Rubber tracks on our mower run over idler wheels with two rims each, and the track's guide lugs pass between the rims. This note is for the rim: eight per machine, 3,200 a year.

Take the track's middle plane as datum. The guide lugs reach 25 to each side. The track frame's cheeks start at 62.5. At the rear idlers the arms of the tension yoke lie inside the cheeks, 44 high about the axle, with their inner faces at 57; the yoke's web starts 87 ahead of the axle. A 3 mm disc carries the rim from the hub; its inner face is 29 from the middle plane, and its diameter will be cut to suit your bore. The idler axis is 110 above the floor, and the track under the rim is 28 thick.

With a rider at the back, the two rear idlers carry the whole 4.1 kN. On a stone, one rim can take an idler's full 2.05 kN. Grit and water get between rim and rubber all day.

Axis height less track thickness gives the radius: 110 - 28 = 82. The rim is therefore a plain ring in S235, 164 outside. Tube is not stocked in that size; the near ones are 159, 165.1 and 168.3. So the ring is rolled from 25 x 6 flat bar, 496 long on its middle line, butt-welded, and ground flush at the seam inside and out. Rubber runs on it, so the bar's own surface is true enough and no turning is needed.

It is 25 wide and starts level with the disc's inner face, at 29. That leaves 4 to the guide lugs, so they steer the track without rubbing constantly, and 8.5 to the cheek for mud to fall through. At the rear idlers only 3 is left to the yoke's arms, and 5 from the tread to its web: the rim turns clear, but mud there has to fall out above and below the arms.

The wall is 6. The disc supports the rim at its inner end only, so the outer 22 overhangs and must carry the stone load by its own stiffness. The same thickness gives grit something to wear away. The bore comes to 152, in which the disc drops with slight play and is welded.

The part in CadQuery (millimetres):

```python
"""Idler rim. z = 0 is its inner end, 29 from the track's middle plane; z runs outward, toward the cheek."""

import cadquery as cq

IDLER_R = 82
RIM_W = 25
RIM_WALL = 6


def sawn_tube(outer, wall, length):
    return cq.Workplane("XY").circle(outer / 2).circle(outer / 2 - wall).extrude(length)


result = sawn_tube(2 * IDLER_R, RIM_WALL, RIM_W)
```
